On the gear deck of a servo stands a hollow aluminium turret, 6.6 mm outside with a 5.0 mm bore. The motor's pinion spins inside it. We need a part that closes its top and holds the lower end of a gear axle on the same centre line. Heights are from the turret's top face.

- Axle: hardened steel, 2.016 mm, with 0.2 mm end chamfers; its lower end belongs at about −1.4 mm. It is removed upwards for repair.
- Motor pinion: its top is at −3.0 mm.
- Gear on the axle: its 3.6 mm hub turns at 0.45 mm and may rest on this part; the rest of its hollow underside is at 0.55 mm, 7.4 mm across.

The axle pushes sideways with about 17 N at stall. The gear turns at up to 2,470 rpm, in grease. Quantity: 1,200 a year.

The gear's hub may rub on the top face, so I want a bearing metal: phosphor bronze, turned from bar.

The body is 5.025 mm across and is pressed into the 5.0 mm bore. A 6.4 mm flange, 0.4 mm thick, lands on the turret's rim, sets the depth and gives the hub its running face with 0.05 mm to spare. The flange stays inside the turret's outline, so the hollow gear clears it. The whole part is 3.0 mm long and ends 0.4 mm above the motor pinion.

The hole is blind, so that the axle cannot reach the pinion. It is reamed to 2.02 mm for 1.8 mm. Below that a 1.9 mm drill goes on to 2.3 mm, which gives the reamer room and leaves a ledge that catches the axle's chamfered end. Pressing closes the bore slightly, so it is opened with a sizing pin afterwards until the axle slides freely.

CAD program (CadQuery, mm):

```python
"""Turret cap. The flanged blind bush that closes the turret and carries the gear's axle.

Z = 0 is the cap's lower end; the turret's top face lies at z = 2.6.
"""

import cadquery as cq

edge_break = 0.2
pin_bore = 2.02
bush_press = 0.025  # in the aluminium
cap_l, cap_flange, cap_hole = 3.0, (6.4, 0.4), (1.8, 1.9, 2.3)  # the hole: reamed depth, drill, drilled depth
motor_pilot = (5.0, 0.8)

cap = (
    cq.Workplane("XY")
    .circle((motor_pilot[0] + bush_press) / 2)
    .extrude(cap_l)
    .faces("<Z")
    .edges()
    .chamfer(edge_break)
    .faces(">Z")
    .workplane()
    .circle(cap_flange[0] / 2)
    .extrude(-cap_flange[1])
    .faces(">Z")
    .workplane()
    .hole(pin_bore, cap_hole[0])
    .faces(">Z")
    .workplane()
    .hole(cap_hole[1], cap_hole[2])
)

result = cap
```
